Please design the outer arm of a small scissor lift; two a machine, 400 a year. It lifts a camera 150 mm and works wet, in sewage.

Measure along the arm from its lower pivot. There it turns on a fixed 8 mm pin, in a bought plain bush of 10 mm outside diameter with a 15 mm flange 0.9 mm thick. At 157 mm it carries the pin of the crossing arm, and at 314 mm the pin of a roller. Both are sleeves, each held by an M5 screw that reaches 5 mm into your part; one points inward, the other outward.

Sideways there are 7 mm between the crossing arm and the fixed rail, and the bush's flange needs its share on the rail side. At the middle pin the crossing arm has the same bush, with its 0.9 mm flange toward your part. When the drive stalls at the top, the roller end takes about 210 N square to the arm, in its plane.

Seven millimetres of room, less a 0.9 mm flange on each side, leaves 5.2 mm. That points to a flat bar 5 mm thick, with a running gap of 0.1 mm at each flange. It is laser-cut from 304, which needs no coating in sewage. The holes are drilled, reamed and tapped in a jig, because their spacing sets how level the lift stands.

The lower end has a 10 mm hole for the bush. The other two holes are M5 threads right through the plate. Its 5 mm gives about six turns, and a screw can enter from either face, so one arm serves left and right.

The worst section is at the middle thread. There 210 N × 157 mm = 33 N m acts on a bar 18 mm high with a 5 mm hole: 33,000 / 264 = 125 MPa, against roughly 205 for 304. The 18 mm width also leaves 4 mm of metal round the bush. The ends are full rounds, so they turn without sweeping extra room.

The model, in build123d:

```python
"""Outer arm, with its lower pivot at the origin and its length along x.

The sizes and tapped holes of the machine's other pieces are listed here too, with their notes; the arm uses none of them.
"""

import math
from collections import namedtuple
from build123d import *

PITCH = {1.6: 0.35, 2: 0.4, 2.5: 0.45, 3: 0.5, 4: 0.7, 5: 0.8, 6: 1, 8: 1.25}  # ISO 261 coarse
UP, DOWN, AFT, FORE = (0, 0, 1), (0, 0, -1), (0, 1, 0), (0, -1, 0)
SIDES = (1, -1)  # left, right
Tap = namedtuple("Tap", "at along d depth through pitch", defaults=(False, 0))


def polar(r, degrees):
    return r * math.cos(math.radians(degrees)), r * math.sin(math.radians(degrees))


def bolt_circle(r, count, start=0):
    return [polar(r, start + 360 * k / count) for k in range(count)]


TYRE_X = 147
AXLE_PITCH = 140
RIM_WEB = 6
RIM_BOLTS = bolt_circle(18, 3, -10)  # their heads are the drive pegs
SMALL_X = 68
HUB_FACE = 41
HUB_L = 44
ADAPTER_L = TYRE_X - RIM_WEB - SMALL_X - HUB_FACE
CASE_R = 32
CASE_X = 58
NOSE_GAP_X = 35
BODY_Y = -40
FRONT_PLUG = (0, BODY_Y - 0.5, 12)
TAIL_Y = 225
BAY_YS = (-28, 213)
BAY_FLOOR = -20
SEAL_GROOVE = {2: (2.7, 1.5), 1.5: (2.1, 1.15), 1: (1.4, 0.75)}  # O-ring cord: width and depth of its groove
COVER_BOLT_R = 28.5
COVER_BOLTS = [(k * AXLE_PITCH / 2, s * COVER_BOLT_R) for k in range(-2, 3) for s in SIDES] + [(s * (AXLE_PITCH + COVER_BOLT_R), 0) for s in SIDES]
LID_T = 4
LID_BOLTS = [(s * 46, y) for s in SIDES for y in (-33, 25, 88, 153, 218)]
GLAND_PAD_TOP = 17
GLAND_TILT, GLAND_YAW = 60, 25  # aft and away from the plug, so that the cable rolls up in one wide loop as the lift folds
LID_GLAND = (4, 2, (LID_T + GLAND_PAD_TOP) / 2)
LID_GLAND_OUT = (*polar(polar(1, GLAND_TILT)[1], 90 - GLAND_YAW), polar(1, GLAND_TILT)[0])
OIL_X, OIL_ANGLE, OIL_SEAT = 49, 126, CASE_R - 1
OIL_OUT = (0, *polar(1, OIL_ANGLE))
OIL_PLUGS = [(s * OIL_X, -AXLE_PITCH + OIL_SEAT * OIL_OUT[1], OIL_SEAT * OIL_OUT[2]) for s in SIDES]
GUARD_BOLTS = bolt_circle(20.5, 4)
REAR_CAMERA, AIR_VALVE, TOW_EYE_X = (28, 18), (-28, 18), 47  # x, z on the tail
END_FLOAT = 0.2
AXLE_END = SMALL_X + HUB_L - 0.5
BOSS_BOLTS = bolt_circle(19.5, 4, 45)
MOTOR_X = 18.4
MOTOR_Y = 43
BRACKET_TOP = 20
BRACKET_BOLT_XS, BRACKET_BOLT_ZS = (-34, 0, 34), (4, 13.5)  # across, and ahead of the motors' faces
BRACKET_BOLTS = [(x, z) for x in BRACKET_BOLT_XS for z in BRACKET_BOLT_ZS]
MAIN_BOARD_POSTS = [(s * 31, 179) for s in SIDES]
LUG_BOLTS = [(-126, -27.7), (-146, -27.7)]
HOOK_BOLT_YS = (-80, -60)
ARM_L = 314
ARM_W = 18
ARM_T = 5
INNER_ARM_X = 33
RAIL_X = 45
RAIL_BOLT_X = 54
RAIL_BOLT_YS = (-20, 50, 110, 180)
UPPER_BOLTS = [(-165, 25), (-165, 12), (-165, -3), (9, 25), (6, 15)]
TAIL_BOLTS, EDGE_BOLT = [(130, 4), (130, -4)], (-11, 13)
SCREW_D = 10
SCREW_LEAD = 2
NUT_L = 18
RAM_ENDS = (-23, 47)
RAM_SPIGOT = (12, 10)
YOKE_X = 19
YOKE_GAP_X = 13.5
YOKE_BOLT = RAM_ENDS[1] + RAM_SPIGOT[1] / 2
DECK_X = RAIL_X
DECK_YS = (-186, 172)
KEEL_Z = -8
ACTUATOR_D = 34
FLANGE_L = 14
COUPLING_Y = -76.5


def ring_groove(d, z, cord=1.5):
    """Outline of an O-ring's groove in a spigot of this diameter."""
    width, depth = SEAL_GROOVE[cord]
    root = round(2 * d) / 2 - 2 * depth
    return [(d, z - width / 2), (root, z - width / 2), (root, z + width / 2), (d, z + width / 2)]


HEAD_DROP = 40  # roll axis under the upper pins
SOCKET_BOLTS = [(s * 34.5, y) for s in SIDES for y in (-172, -133, -94, -55)]
LINK_SOCKET = (-13, -75.5, -28)
DECK_VALVE = (-LINK_SOCKET[0], *LINK_SOCKET[1:])  # charges the deck, the lamp and the head, which are one air space
DECK_BOARD_Z = -35
DECK_BOARD_HOLES = [(s * 22, y) for s in SIDES for y in (-130, -103)]
LAMP_T = 12
LED_TOP = 59
LAMP_FLOOR = 2.5
BEZEL_BOLTS = [(0, 73)] + [(s * x, y) for s in SIDES for x, y in ((52, 61), (58.7, 12), (37, -35))]
LAMP_BOLTS = [(s * x, y) for s in SIDES for x, y in ((30.5, 37), (30.5, 71))]
LAMP_BOARD_HOLES = [(s * 9, LED_TOP) for s in SIDES]
LATCH_BOLT_Z = -12
NECK_BACK = -28
COLLAR_D = 56
ROOT_Z = 7
ROOT_FLOOR = 26
CAP_BACK, CAP_T, CAP_BOLTS = -44.5, 3, bolt_circle(20.5, 3, 90)
FINE_MODULE = 0.5
ROLL_PINION_SCREW_Z = -39.5
BRIDGE_Z = -32
BRIDGE_BOLTS = [(s * 11.5, -17.5) for s in SIDES]
SPINDLE_BOLTS = bolt_circle(26.6, 4, 45)
SLIP_BOLTS = bolt_circle(9.5, 2)
HEAD_BOARD_HOLES = bolt_circle(17, 2)
SWING_Z = 86
CHEEK_OUT = 31
CHEEK_BOLTS = [(0, 117)] + [(s * 25.5, z) for s in SIDES for z in (35, 99)]
WORM_TEETH = 40
WORM_D = 7
WORM_ZS = (78.5, 93.5)
WORM_X = (FINE_MODULE * WORM_TEETH + WORM_D) / 2
SWING_MOTOR_Z = 65
SWING_BOLTS = [(WORM_X - 10, SWING_MOTOR_Z - back) for back in (8, 1.5)]
BLOCK_BOLTS = [(s * 3.6, 6.5) for s in SIDES]  # across, and back from the bearing's face
WORM_BOLTS = [(WORM_X + x, z - s * back) for z, s in zip(WORM_ZS, SIDES) for x, back in BLOCK_BOLTS]
TRUNNION_SHOULDER = 22.8
TRUNNION_BORE = 8.5
TRUNNION_RING_Y = 22.1
DOG_Y = 17.2
TRUNNION = [*ring_groove(TRUNNION_BORE, TRUNNION_RING_Y, 1)[1:3], (10, TRUNNION_SHOULDER, 0.3), (10, CHEEK_OUT + END_FLOAT / 2), (11.5, CHEEK_OUT + END_FLOAT / 2)]
DOG_TAP_Z = 14
FACE_Z = 31
FACE_T = 7
RETAINER = (22.5, 9, 1.5)
RING_THREAD = (35, 0.5)
FACE_FRONT = FACE_T + RETAINER[2]
FACE_BOLTS = [(a * 25.3, b * 19.4) for a in SIDES for b in SIDES]
FACE_BOARD_HOLES = bolt_circle(22, 2)
WING_FLOOR = -1
ZOOM_BOLT_YS = (-6, 6)
ZOOM_FOOT_X = 25
WELL_HALF = 19
TAPPED = {
    "Chassis": [Tap((s * CASE_X, y, z), (-s, 0, 0), 3, 7) for s in SIDES for y, z in COVER_BOLTS]
    + [Tap((x, y, CASE_R), DOWN, 4, 7.2) for x, y in LID_BOLTS]
    + [Tap((s * RAIL_BOLT_X, y, CASE_R), DOWN, 4, 8.2) for s in SIDES for y in RAIL_BOLT_YS + HOOK_BOLT_YS]
    + [Tap((x, y, BAY_FLOOR), DOWN, 3, 7) for x, y in [(x, MOTOR_Y - z) for x, z in BRACKET_BOLTS] + MAIN_BOARD_POSTS]
    + [Tap(at, tuple(-v for v in OIL_OUT), 5, 12, True) for at in OIL_PLUGS]
    + [Tap((s * CASE_X, y, z), (-s, 0, 0), 5, CASE_X - NOSE_GAP_X, True) for s in SIDES for y, z in LUG_BOLTS]
    + [Tap(FRONT_PLUG, AFT, 12, BAY_YS[0] - FRONT_PLUG[1], True, 1.5)]
    + [Tap((x, TAIL_Y, z), FORE, 3, 7) for x, z in GUARD_BOLTS]
    + [Tap((s * TOW_EYE_X, TAIL_Y, 0), FORE, 6, 15) for s in SIDES]
    + [Tap((x, TAIL_Y, z), FORE, d, 16, True, p) for (x, z), d, p in (((0, 0), 20, 1.5), (REAR_CAMERA, 10, 1), (AIR_VALVE, 8, 1))],
    "Lid": [Tap(LID_GLAND, tuple(-v for v in LID_GLAND_OUT), 10, 8, pitch=1)],
    "Motor bracket": [Tap((s * MOTOR_X, BRACKET_TOP, z), FORE, 3, 6.5) for s in SIDES for z in BRACKET_BOLT_ZS],
    "Axle boss": [Tap((x, y, 0), UP, 3, 7) for x, y in BOSS_BOLTS],
    **{axle: [Tap((0, 0, AXLE_END), DOWN, 8, 11.5)] for axle in ("Wheel axle", "Drive axle")},
    "Wheel hub": [Tap((x, y, HUB_FACE), DOWN, 5, 9.2) for x, y in RIM_BOLTS],
    "Hub adapter": [Tap((0, 0, ADAPTER_L + 2.5), DOWN, 8, 16)],
    "Outer rim": [Tap((x, y, 0), UP, 5, 11.3) for x, y in RIM_BOLTS],
    "Outer arm": [Tap((x, 0, ARM_T), DOWN, 5, ARM_T, True) for x in (ARM_L / 2, ARM_L)],
    "Slider pin": [Tap((0, 0, 0), UP, 5, 8.2)],
    **{name: [Tap((0, 0, s * end), (0, 0, -s), 5, 10) for s in SIDES]
       for name, end in (("Lower shaft", RAIL_X), ("Upper shaft", RAIL_X), ("Link shaft", INNER_ARM_X), ("Tie bar", INNER_ARM_X))},
    "Lift nut": [Tap((0, 0, NUT_L), DOWN, SCREW_D, NUT_L, True, SCREW_LEAD)],
    "Ram": [Tap((0, -RAM_SPIGOT[0] / 2, YOKE_BOLT), AFT, 5, RAM_SPIGOT[0], True)],
    "Yoke": [Tap((s * YOKE_X, 0, 0), (-s, 0, 0), 5, YOKE_X - YOKE_GAP_X, True) for s in SIDES],
    "Lead screw": [Tap((0, 6.75, COUPLING_Y), FORE, 4, 4.8, True)],
    "Motor flange": [Tap((0, -ACTUATOR_D / 2, FLANGE_L / 2), AFT, 6, 10, True)],

    "Upper housing": [Tap((s * DECK_X, y, z), (-s, 0, 0), 4, 7.2) for s in SIDES for y, z in UPPER_BOLTS]
    + [Tap((s * DECK_X, y, z), (-s, 0, 0), 3, 5.5, True) for s in SIDES for y, z in TAIL_BOLTS] + [Tap((s * DECK_X, *EDGE_BOLT), (-s, 0, 0), 3, 7) for s in SIDES]
    + [Tap((x, y, KEEL_Z), UP, 3, 7) for x, y in SOCKET_BOLTS]
    + [Tap((x, DECK_YS[0], y - HEAD_DROP), AFT, 3, 6) for x, y in LAMP_BOLTS],
    "Head socket": [Tap((x, y, DECK_BOARD_Z), DOWN, 2.5, 5.4) for x, y in DECK_BOARD_HOLES] + [Tap(at, FORE, d, 7, True, 1) for at, d in ((LINK_SOCKET, 12), (DECK_VALVE, 8))],
    "Lamp body": [Tap((x, y, LAMP_T), DOWN, 2.5, 7.8) for x, y in BEZEL_BOLTS] + [Tap((x, y, LAMP_FLOOR), DOWN, 2, LAMP_FLOOR, True) for x, y in LAMP_BOARD_HOLES],
    "Neck": [Tap((x, y, NECK_BACK), UP, 3, 7.5) for x, y in CAP_BOLTS] + [Tap((0, -COLLAR_D / 2, LATCH_BOLT_Z), AFT, 4, 8.2)],
    "Neck cap": [Tap((x, y, CAP_BACK), UP, 2, CAP_T, True) for x, y in SLIP_BOLTS] + [Tap((x, y, BRIDGE_Z), DOWN, 2, 5.5) for x, y in BRIDGE_BOLTS],
    "Roll pinion": [Tap((0, 3.5, ROLL_PINION_SCREW_Z), FORE, 2, 2.6, True)],
    "Fork": [Tap((x, y, ROOT_Z), UP, 2.5, 6.5) for x, y in SPINDLE_BOLTS] + [Tap((x, y, ROOT_FLOOR), UP, 2, 3.7) for x, y in HEAD_BOARD_HOLES]
    + [Tap((x, s * CHEEK_OUT, z), (0, -s, 0), 2.5, 6.3, z > SWING_Z) for s in SIDES for x, z in CHEEK_BOLTS]
    + [Tap((x, CHEEK_OUT, z), FORE, 2, 3.4) for x, z in SWING_BOLTS + WORM_BOLTS],
    "Camera shell": [Tap((0, -TRUNNION[0][1], 0), AFT, 8, TRUNNION[0][1] - WELL_HALF, True, 0.75), Tap((0, DOG_Y, DOG_TAP_Z), DOWN, 3, DOG_TAP_Z - 3.8, True)]
    + [Tap((x, y, FACE_Z), DOWN, 2.5, 6.5) for x, y in FACE_BOLTS]
    + [Tap((s * ZOOM_FOOT_X, y, WING_FLOOR), DOWN, 3, 6) for s in SIDES for y in ZOOM_BOLT_YS],
    "Face plate": [Tap((x, y, 0), UP, 2, 3.8) for x, y in FACE_BOARD_HOLES] + [Tap((0, 0, FACE_FRONT), DOWN, RING_THREAD[0], 3.5, True, RING_THREAD[1])],
}
ABOVE = (Align.CENTER, Align.CENTER, Align.MIN)
CUT = Mode.SUBTRACT


def facing(at, out, across=None):
    """A place whose z points along out."""
    return Plane(origin=at, x_dir=across, z_dir=out).location


def outline(points):
    """A flat face through the points, rounded where a point gives a radius."""
    corners = [p[:2] for p in points]
    clockwise = sum((b[0] - a[0]) * (b[1] + a[1]) for a, b in zip(corners, corners[1:] + corners[:1])) > 0
    with BuildSketch() as flat:
        Polygon(*(corners[::-1] if clockwise else corners), align=None)
        for u, v, radius in (p for p in points if len(p) == 3):
            fillet(flat.vertices().sort_by_distance((u, v))[0], radius)
    return flat.sketch


def half_section(profile):
    """A turned outline as (radius, z), with its chamfers cut."""
    points = [Vector(p[0] / 2, p[1]) for p in profile]
    section = []
    for k, (here, given) in enumerate(zip(points, profile)):
        ends = [here + (points[j % len(points)] - here).normalized() * given[2] for j in (k - 1, k + 1)] if len(given) == 3 else [here]
        section += [(p.X, p.Y) for p in ends]
    return section


def turned(profile, mode=Mode.ADD):
    revolve(Plane.XZ * outline(half_section(profile)), axis=Axis.Z, mode=mode)


def pilot_of(tap):
    """Diameter and full depth of the drilled hole under a thread."""
    pitch = tap.pitch or PITCH[tap.d]
    return round(math.ceil((tap.d - pitch) * 20 - 1e-6) / 20, 2), tap.depth + 1.5 * pitch + 0.1


def tapped(piece):
    for tap in dict.fromkeys(t._replace(at=0, along=0) for t in TAPPED[piece]):
        d, depth = pilot_of(tap)
        end = [(0, tap.depth)] if tap.through else [(d, tap.depth), (d, depth), (0, depth + d / 2 * math.tan(math.radians(20)))]
        with BuildPart(mode=Mode.PRIVATE) as hole:
            turned([(0, 0), (tap.d, 0), (tap.d, tap.depth), *end])
        with Locations(*[facing(t.at, t.along) for t in TAPPED[piece] if t[2:] == tap[2:]]):
            add(hole.part, mode=CUT)


def drilled(points, along, d, depth):
    with Locations(*[facing(at, along) for at in points]):
        Cylinder(d / 2, depth, align=ABOVE, mode=CUT)


def cord_line(length, width, radius):
    """A flat circle, slot or rounded rectangle; here it gives the arm's outline."""
    with BuildSketch() as flat:
        if length == width == 2 * radius:
            Circle(radius)
        elif width == 2 * radius:
            SlotOverall(length, width)
        else:
            RectangleRounded(length, width, radius)
    return flat.sketch


def slot(y0, y1, z, width):
    return Pos((y0 + y1) / 2, z) * cord_line(y1 - y0 + width, width, width / 2)


BUSH_D = 10

with BuildPart() as arm:
    extrude(slot(0, ARM_L, 0, ARM_W), ARM_T)
    drilled([(0, 0, 0)], UP, BUSH_D, ARM_T)
    tapped("Outer arm")

result = arm.part
```
